When a quadcopter noses into the ground, the front edge of its metal floor plate should not take the first blow. This piece protects it from below.

Positions are in mm from the craft's centre, y forward. The plate is 2 thick, and its underside stands 9 above the ground. Its front edge runs from about y = 88 on the centre line to 89 near x = ±10, then curves back to x = ±20 at y = 75. Two M3 × 8 button screws at (±16, 73) come up through this piece and the plate into posts. They need at least 4 of thread there. Their heads are 5.7 across and 1.65 high, and must not scrape. At least 4 of ground clearance must remain.

Grass, sand and stones; 300 a year. The shop moulds plastics but cannot print flexible ones.

A tough, rubbery pad is wanted, so I choose TPU. It could be cut from sheet, but the screw recesses and bevel would then need a second operation; a simple mould forms them at once.

The pad is 3.6 mm thick, which leaves 5.4 mm to the ground. Its outline follows the plate's front edge and stands slightly proud of it, so the soft edge meets an obstacle before the plate does. A bar crosses the nose, and two legs run back past the screws. The middle behind the bar is open to save weight.

Each screw sits in a recess 6 mm in diameter and 2.2 mm deep, so its head lies about 0.5 mm inside the sole. The 1.4 mm of TPU left under the head is clamped with the plate, and 8 − 1.4 − 2 = 4.6 mm of screw reaches the post. Soft material relaxes, so these screws need threadlocker. A 0.9 mm bevel round the sole helps it slide over grass.

The model, in build123d:

```python
"""Nose bumper. X and y as on the craft; z = 0 is the sole, 5.4 above the ground, and z points up."""

from build123d import *

NOSE_POST = (16, 73)
BUMPER_T, BUMPER_BEVEL = 3.6, 0.9
BUMPER_RECESS_D, BUMPER_RECESS = 6, 2.2  # the screw heads lie 0.5 inside the sole
BUMPER_HOLE = 3.4
NOSE_BUMPER = [(0, 89), (11, 90.5, 3), (17, 86.5, 8), (21, 77, 12), (20.7, 70, 3), (16, 67.5, 1), (10.5, 68.5, 2), (9.5, 82, 2), (0, 82)]


def pair(point):
    """A point of the right side and its twin on the left."""
    return [point, (-point[0], point[1])]


def both_sides(half):
    """The whole outline from its right half, which starts and ends on the centre line."""
    whole = half + [(-x, *rest) for x, *rest in half[-2:0:-1]]
    return [c for i, c in enumerate(whole) if c[0] or c[1] != whole[i - 1][1]]


def from_below(points, z):
    return [Location((x, y, z), (180, 0, 0)) for x, y in points]


def outline(corners, radius=0):
    """A face through corners (x, y) or (x, y, radius); radius rounds those that name none."""
    with BuildSketch() as face:
        with BuildLine():
            Polyline(*[c[:2] for c in corners], close=True)
        make_face()
        for x, y, *own in corners:
            if r := own[0] if own else radius:
                fillet(face.vertices().sort_by_distance((x, y, 0))[0], r)
    return face.sketch


edge = NOSE_BUMPER
post = NOSE_POST

with BuildPart() as bumper:
    extrude(outline(both_sides(edge)), BUMPER_T, dir=(0, 0, 1))
    chamfer(bumper.faces().sort_by(Axis.Z)[0].edges(), BUMPER_BEVEL)
    with Locations(*from_below(pair(post), 0)):
        CounterBoreHole(BUMPER_HOLE / 2, BUMPER_RECESS_D / 2, BUMPER_RECESS)

result = bumper.part
```
